Behind a cabinet's door, two covers keep fingers from 400 V parts. Design the left one. Positions are across from the cabinet's middle (left is minus), up from its underside and out from the wall, in mm.

- Three switch faces pass through it, centred at −194.5: 167 × 125 at 888 up; 130 × 81 at 594 and 379. Each has a handle in front, which lies within the face at OFF but reaches over 20 past it at ON.
- Brackets with M5 threads, front faces 239.8 out: (−358; 100, 600, 1100), (−150; 42, 1158). They scatter by about 1.
- With the screws out, it hangs on 4 mm pins at (−348, 1100) and (−150, 1148).
- It leaves through an opening that ends at −377 and runs from 23 to 1177 up. The body's lip behind that edge is 275 out.
- The right cover slants over it, from 266 out at −78 to 241 out at −102.
- An M6 earth screw at (−345, 330).
- A 12 mm finger must not pass. Mass: 1.5 kg at most. 500 a year.

This cover is 1.2 mm aluminium, laser cut, bent and powder coated. It weighs about 1.1 kg; in steel it would weigh 3.3 kg, over twice the limit.

Its face must lie 34 mm behind the body's lip, a gap that would admit a hand. So the left, top and bottom edges turn forward 25 mm and make a tray. Their rims come within about 10 mm of the lip, too little for a 12 mm finger. The tray's outer edges stay 2 mm inside the opening, so it comes straight out once the right cover is off and all three handles are at OFF.

The fourth edge, under the right cover, turns back 12 mm. It stiffens the long seam and leaves the face flat for the other cover.

The windows leave 2 mm round each switch face. The five screw holes are 7 mm for M5, which takes up the brackets' scatter. Two 6 mm holes drop over the 4 mm pins, so one person can hang the cover and then fit the screws. The pins scatter with their brackets by about 1 mm, which 6 mm just takes up; 5.5 mm would leave them only 0.75 mm each way. The cover hangs 1 mm low, so one hand lifts it while the other starts the screws. A 6.6 mm hole takes the earth screw. Powder coat insulates, so a 16 mm circle round this hole is masked on the back, where the screw's nut, 14.2 mm across its flange, bears on bare metal.

The model, in build123d:

```python
"""Left cover."""

import math
from functools import cache
from build123d import *

WIDTH = 800
HEIGHT = 1200
BODY_T = 1
BEND_R = 1.5
RELIEF = 0.7
COVER_T, COVER_FLANGE, COVER_X, COVER_Y = 1.2, 12, 375, 575  # under 12 from the body's lip all round (IP20)
STEP = 25
LEFT_EDGE = -80  # behind the step
TAB_REACH = 41
HANG_AT = 10
HANG_HOLE = 6  # for pins of 4, which scatter with their brackets
COVER_HOLE = 7  # for M5, with room for the scatter of the welded brackets
SCREW_X, SCREW_Y = WIDTH / 2 - BODY_T - TAB_REACH, HEIGHT / 2 - BODY_T - TAB_REACH
SCREW_ROWS = (-500, 0, 500)
LEFT_SCREWS = [*[(-SCREW_X, y, 0) for y in SCREW_ROWS], *[(-150, -s * SCREW_Y, s * 90) for s in (1, -1)]]  # x, y, the way its bracket points
COVER_EARTH_X, COVER_EARTH_HEIGHT = 345, 330  # a circle of 16 round this hole is masked from the powder coat on the back
F250, F400 = (130, 81), (167, 125)  # width and height of the switches' faces
SWITCH_X, Q1_HEIGHT, Q3_HEIGHT, Q2_HEIGHT = -194.5, 888, 594, 379
SWITCHES = {"Q1": (F400, Q1_HEIGHT), "Q3": (F250, Q3_HEIGHT), "Q2": (F250, Q2_HEIGHT)}
FACE_GAP = 2
CLEAR = {4: 4.5, 5: 5.5, 6: 6.6, 8: 9, 10: 11}  # holes for screws
CUT = Mode.SUBTRACT


def turned(x, y, degrees):
    c, s = math.cos(math.radians(degrees)), math.sin(math.radians(degrees))
    return x * c - y * s, x * s + y * c


def reached(start, length, degrees):
    return tuple(a + b for a, b in zip(start, turned(length, 0, degrees)))


def outline(corners, z=0):
    """A face through corners (x, y) or (x, y, radius), at level z."""
    points = [c[:2] for c in corners]
    if sum(a[0] * b[1] - b[0] * a[1] for a, b in zip(points, points[1:] + points[:1])) < 0:
        points.reverse()
    with BuildSketch(Plane.XY.offset(z)) as sketch:
        Polygon(*points, align=None)
        for x, y, radius in (c for c in corners if len(c) > 2 and c[2]):
            fillet(sketch.vertices().sort_by_distance((x, y, 0))[0], radius)
    return sketch.sketch


def rect(x0, x1, y0, y1, z=0, r=0):
    return outline([(x0, y0, r), (x1, y0, r), (x1, y1, r), (x0, y1, r)], z)


def centred(w, h, x=0, y=0, z=0, r=0):
    return rect(x - w / 2, x + w / 2, y - h / 2, y + h / 2, z, r)


def folded(path, t, r=BEND_R):
    """The section of a sheet that lies left of path, bent with inside radius r."""
    points = [Vector(p) for p in path]
    ways = [(b - a).normalized() for a, b in zip(points, points[1:])]
    near, far = [], []
    for p, a, b in zip(points, ways[:1] + ways, ways + ways[-1:]):
        q, turn = p + Vector(-a.Y - b.Y, a.X + b.X) * (t / (1 + a.dot(b))), round(a.cross(b).Z, 6)
        near.append((p.X, p.Y, turn and r + t * (turn > 0)))
        far.append((q.X, q.Y, turn and r + t * (turn < 0)))
    return outline(near + far[::-1])


def holes(d, at=((0, 0),)):
    with Locations(*at):
        Hole(d / 2)


def cover_flanges(x0, x1, root, edge):
    """A cover's top and bottom flanges, from x0 to x1 and from level root to level edge."""
    y = math.copysign(COVER_Y, root - edge)
    extrude(Plane.YZ.offset(x0) * folded([(y, edge), (y, root), (-y, root), (-y, edge)], COVER_T), x1 - x0)


def cover_fixings(screws, side):
    holes(CLEAR[6], [(side * COVER_EARTH_X, COVER_EARTH_HEIGHT - HEIGHT / 2)])
    holes(COVER_HOLE, [s[:2] for s in screws])
    holes(HANG_HOLE, [reached((x, y), HANG_AT, way) for x, y, way in screws if y > 0])


@cache
def make_left_cover():
    """A tray: three flanges come forward to the level of the right cover.

    The origin lies at the cabinet's middle, 600 up, on the cover's front face, 241 out from the wall; y points up and z out.
    """
    bend = COVER_T + BEND_R
    with BuildPart() as part:
        extrude(Plane.XZ * folded([(LEFT_EDGE, -COVER_FLANGE), (LEFT_EDGE, 0), (COVER_T - COVER_X, 0), (COVER_T - COVER_X, STEP)], COVER_T), COVER_Y - bend, both=True)
        cover_flanges(bend + RELIEF - COVER_X, LEFT_EDGE - bend - RELIEF, -COVER_T, STEP)
        for (wide, high), height in SWITCHES.values():
            extrude(centred(wide + 2 * FACE_GAP, high + 2 * FACE_GAP, SWITCH_X, height - HEIGHT / 2, r=2), -COVER_T, mode=CUT)
        cover_fixings(LEFT_SCREWS, -1)
    return part.part


result = make_left_cover()
```
